- This shaft takes torque from a sprocket and drives the last chain of a powered ankle, with eight teeth.
- Datum: middle of that chain, z along the shaft.
- Chain 04C-4: pitch 6.35, bush 3.3, 3.18 between inner plates, plates 6.02 high with 5 mm waists, rows at z ±3.2 and ±9.6, pins 27.1 long.
- The sprocket's bore is a hexagon, 9.5 across flats, z −21.9 to −14.9; no backlash allowed.
- Bearings: 608 (bore 8) at z −28.9 to −21.9; needle inner ring 8 × 12 × 10 at z 14.7 to 24.7. Their load centres are at −25.4 and 19.9.
- Peak: 23.8 N m and 2.94 kN of chain pull, reversing.
- Grease, some damp.
- Yearly need: 10.

Eight teeth leave no room for a bored hub, so they are cut on the shaft itself, from 42CrMo4. It is turned, hardened and ground.

The chain's plates come within about 5.1 mm of the axis. The necks between the rows are therefore 10 mm across at the teeth and hollowed to 9 in a half ellipse, without a notch. From this chain the 608 carries 2.94 × 19.9/45.3 = 1.29 kN. At the middle neck the moment is 1.29 × 25.4 less 0.735 × 12.8, or 23.4 N m, which gives about 330 MPa of bending.

The tooth roots lie 6.6 mm from the axis, outside the 11.5 mm collar. A wire can pass straight along the shaft and cut all four rows in line. The hexagon is 9.53 across flats, a press fit. Blackening and oil keep off rust.

The part in FreeCAD (millimetres):

```python
"""Ankle final pinion."""

import math
import FreeCAD as App
import Part
from FreeCAD import Vector

LEAD_IN = 0.4
HEX_PRESS = 0.03  # over the flats of a shaft's hexagon, so that its hub sits without backlash; each shaft is matched to its sprocket as that comes from hardening
RING_PRESS = 0.015  # over a journal: k5, with the ring's own undersize
END_PLAY = 0.2  # of a shaft between its two bearings
FINAL_BEARING = (8, 22, 7)  # 608 with a full row of balls
NEEDLE_RACE = (8, 12, 10)
FINAL_CHAIN = dict(pitch=6.35, bush=3.3, tooth=2.7, seat=1.7, pinion=8)  # ISO 606 04C, ASME B29.1 no. 25
ANKLE_CHAIN = dict(FINAL_CHAIN, width=27.1, rows=(-9.6, -3.2, 3.2, 9.6), z=0)  # 04C-4
FINAL_NECK = (10, 9)
FINAL_HEX = 9.5
FINAL_HEX_Z = (-21.9, -14.9)
COLLAR_PLAY = 0.45
CUP_LENGTH = 7.5
ANKLE_FINAL_SEAT = 22.4


def polar(radius, angle, centre=Vector(0, 0, 0)):
    return centre + Vector(radius * math.cos(math.radians(angle)), radius * math.sin(math.radians(angle)), 0)


def pitch_radius(chain, teeth):
    return chain["pitch"] / 2 / math.sin(math.pi / teeth)


def tip_diameter(chain, teeth):
    return round(chain["pitch"] * (0.55 + 1 / math.tan(math.pi / teeth)), 1)


def hexagon(across_flats):
    radius = across_flats / 2 / math.cos(math.pi / 6)
    return Part.Face(Part.makePolygon([polar(radius, 60 * k) for k in range(6)] + [polar(radius, 0)]))


def pad(face, start, end):
    return face.translated(Vector(0, 0, start)).extrude(Vector(0, 0, end - start))


def turned(profile, neck):
    """A solid of revolution about z from its half section, as (diameter, z).

    Each neck is a half ellipse from flank to flank, so that it has no notch."""
    edges = []
    for (d0, z0), (d1, z1) in zip(profile, profile[1:] + profile[:1]):
        start, end = Vector(d0 / 2, 0, z0), Vector(d1 / 2, 0, z1)
        if d0 == d1 == neck[0]:
            middle = Vector(d0 / 2, 0, (z0 + z1) / 2)
            hollow = Part.Ellipse(start, middle - Vector((neck[0] - neck[1]) / 2, 0, 0), middle)
            edges.append(Part.ArcOfEllipse(hollow, 0, math.pi).toShape())
        else:
            edges.append(Part.LineSegment(start, end).toShape())
    return Part.Face(Part.Wire(edges)).revolve(Vector(0, 0, 0), Vector(0, 0, 1), 360)


def journal_end(diameter, end, inward):
    """The chamfered end of a shaft, from the axis outward."""
    return [(0, end), (diameter - 2 * LEAD_IN, end), (diameter, end + inward * LEAD_IN)]


def tooth_row(chain, teeth, root, z):
    """Half section of one row of teeth, eased at the tips."""
    tip, half = tip_diameter(chain, teeth), chain["tooth"] / 2
    return [(root, z - half), (tip - 1.6, z - half), (tip, z - half + 0.3), (tip, z + half - 0.3), (tip - 1.6, z + half), (root, z + half)]


def tooth_rows(chain, teeth, root):
    return [point for row in chain["rows"] for point in tooth_row(chain, teeth, root, chain["z"] + row)]


def tooth_gap(chain, teeth):
    """The gap on +x: a seat for the bush and two convex flanks."""
    centre, flank, half_angle = Vector(pitch_radius(chain, teeth), 0, 0), 2.5 * chain["bush"], 58 - 70 / teeth
    root = polar(chain["seat"], 180 - half_angle, centre)
    pivot = polar(flank, 180 - half_angle, root)
    middle, tip = (polar(flank, rise - half_angle, pivot) for rise in (11, 22))
    low = lambda point: Vector(point.x, -point.y, 0)
    outside = tip + Vector(2, 0, 0)
    curves = [
        Part.Arc(tip, middle, root),
        Part.Arc(root, polar(chain["seat"], 180, centre), low(root)),
        Part.Arc(low(root), low(middle), low(tip)),
        Part.LineSegment(low(tip), low(outside)),
        Part.LineSegment(low(outside), outside),
        Part.LineSegment(outside, tip),
    ]
    return Part.Face(Part.Wire([curve.toShape() for curve in curves]))


def tooth_gaps(chain, teeth, start, end):
    gap = pad(tooth_gap(chain, teeth), start, end)
    return [gap.rotated(Vector(0, 0, 0), Vector(0, 0, 1), 360 * k / teeth) for k in range(teeth)]


NEEDLE_JOURNAL = NEEDLE_RACE[0] + RING_PRESS


def final_pinion_section(chain, final_seat):
    race = final_seat - CUP_LENGTH - END_PLAY
    low, high = (chain["z"] + side * (chain["width"] / 2 + COLLAR_PLAY) for side in (-1, 1))
    return [*journal_end(8, FINAL_HEX_Z[0] - FINAL_BEARING[2], 1), (8, FINAL_HEX_Z[0] + 0.1), (10.7, FINAL_HEX_Z[0] + 1), (10.7, FINAL_HEX_Z[1]), (11.5, FINAL_HEX_Z[1]), (11.5, low), (FINAL_NECK[0], low),
            *tooth_rows(chain, chain["pinion"], FINAL_NECK[0]),
            (FINAL_NECK[0], high), (11, high), (11, race), (NEEDLE_JOURNAL, race), *journal_end(NEEDLE_JOURNAL, race + NEEDLE_RACE[2], -1)[::-1]]


rim = (ANKLE_CHAIN["z"] + ANKLE_CHAIN["rows"][0] - ANKLE_CHAIN["tooth"] / 2, ANKLE_CHAIN["z"] + ANKLE_CHAIN["rows"][-1] + ANKLE_CHAIN["tooth"] / 2)

section = final_pinion_section(ANKLE_CHAIN, ANKLE_FINAL_SEAT)
pinion = turned(section, FINAL_NECK)
pinion = pinion.cut(tooth_gaps(FINAL_CHAIN, FINAL_CHAIN["pinion"], *rim))
around_hexagon = Part.makeCylinder(14 / 2, FINAL_HEX_Z[1] - FINAL_HEX_Z[0], Vector(0, 0, FINAL_HEX_Z[0]))
around_hexagon = around_hexagon.cut(pad(hexagon(FINAL_HEX + HEX_PRESS), *FINAL_HEX_Z))
pinion = pinion.cut(around_hexagon)

result = pinion.removeSplitter()
Part.show(result)
```
